Keep grease in and dust and rain out of a ball bearing whose ground inner ring is 40.2 mm across and turns at up to 1,500 rpm. The part sits in a 54.4 mm bore in the stationary ring. It is clamped in a 0.65 mm gap between a flat washer with a 43.5 mm hole on the bearing side and a formed washer that presses only on the outermost 1 mm or so. Inward of that rim, there is 3.2 mm of room above the flat washer. Surplus grease must be able to escape when the bearing is refilled. Temperatures run from −20 to +80 °C, and each bearing takes two, so 40,000 are needed a year.

NBR suits lithium grease and this temperature range, and compression moulding forms the ring in a two-plate mould.

The flat part is 0.8 mm thick, so the 0.65 mm gap squeezes it by 19%. Its 54.6 mm outside is 0.2 mm over the bore, which seals the rim as well.

From the edge of the flat washer's hole, the lip slopes inward and away from the balls at about 45°. Grease pressure from inside therefore lifts it, while dirt from outside presses it down. It is 39.4 mm across when free, so the inner ring stretches it by 0.4 mm per side, about 2%. That keeps contact light at a rubbing speed of 3.2 m/s. The lip's wall is about 0.85 mm, and it ends in a 0.6 mm wide band that runs on the steel. The mould parts at the lip's end face, which keeps flash off that band.

CAD program (OpenSCAD, mm):

```openscad
// Lip ring. Drawn free: thicker than its gap, larger than the bore that it seals in, and smaller than the land that it wipes.

$fn = 192;

WASHER_HOLE = 43.5;
RUBBER_D = 54.6;
RUBBER = 0.8;
LIP_D = 39.4;
LIP_REACH = 2;
LIP_TIP = 0.6;

heel = WASHER_HOLE / 2 + RUBBER / 2;

rotate_extrude()
    polygon([
        [RUBBER_D / 2, 0],
        [RUBBER_D / 2, RUBBER],
        [heel, RUBBER],
        [LIP_D / 2 + LIP_TIP, LIP_REACH + LIP_TIP],
        [LIP_D / 2, LIP_REACH + LIP_TIP],
        [LIP_D / 2, LIP_REACH],
        [WASHER_HOLE / 2, 0]
    ]);
```
